A mower's engine base slides on its flat steel deck to tighten the blade belt, and this lug is the fixed point that the base's M10 jack screw pulls against. The screw lies level, 22 mm above the deck, and carries a 20 mm washer and a nut on the lug's far side; the pull is about 1.2 kN along the screw, from belt tension and the friction of the base. Engine, base and screw are lowered into place together from straight above, so the screw must enter the lug that way; the deck is outdoors, and 200 lugs are needed a year.

Because the screw arrives from above, a closed hole is no use. The lug has an 11 mm slot, open at the top, with a rounded bottom 16.5 mm above the deck, which leaves 0.5 mm under an M10 screw that lies at 22 mm. The washer bridges the slot and bears on 4.5 mm of metal at each side.

It is a flat piece of 8 mm S355, laser-cut and welded upright across the pull. The foot is 52 mm wide and the sides taper to 36 mm at the top, 14 mm above the screw, so the washer's full height is backed.

The foot is the most stressed section: 1,200 N × 22 mm = 26 N m on 52 × 8 mm gives 48 MPa. At the bottom of the slot the two prongs see only about 18 MPa.

The model, in CadQuery:

```python
"""Jack lug, drawn lying flat: y is up from the deck, and z runs along the screw, away from the engine's base."""

import cadquery as cq

CLEAR = {3: 3.4, 4: 4.5, 5: 5.5, 6: 6.6, 8: 9, 10: 11, 12: 13.5, 16: 17.5}  # clearance holes
THICK = 8
DECK_Z = 215
JACK_Z = 237

# The blade belt's jack screw lies in its slot; about the middle of its foot
axis, half = JACK_Z - DECK_Z, CLEAR[10] / 2
top = axis + 14

slot = (
    cq.Workplane("XY")
    .center(0, axis - half)
    .rect(2 * half, top - axis + 2 * half, centered=(True, False))
    .extrude(THICK)
    .edges("|Z")
    .edges("<Y")
    .fillet(half - 0.5)
)

lug = (
    cq.Workplane("XY")
    .polyline([(-26, 0), (26, 0), (18, top), (-18, top)])
    .close()
    .extrude(THICK)
    .edges("|Z")
    .edges(">Y")
    .fillet(4)
    .cut(slot)
)

# Round the mouth of the slot
lug = (
    lug.edges("|Z")
    .edges(cq.selectors.BoxSelector((-half - 1, top - 1, -1), (half + 1, top + 1, THICK + 1)))
    .fillet(2)
)

result = lug
```
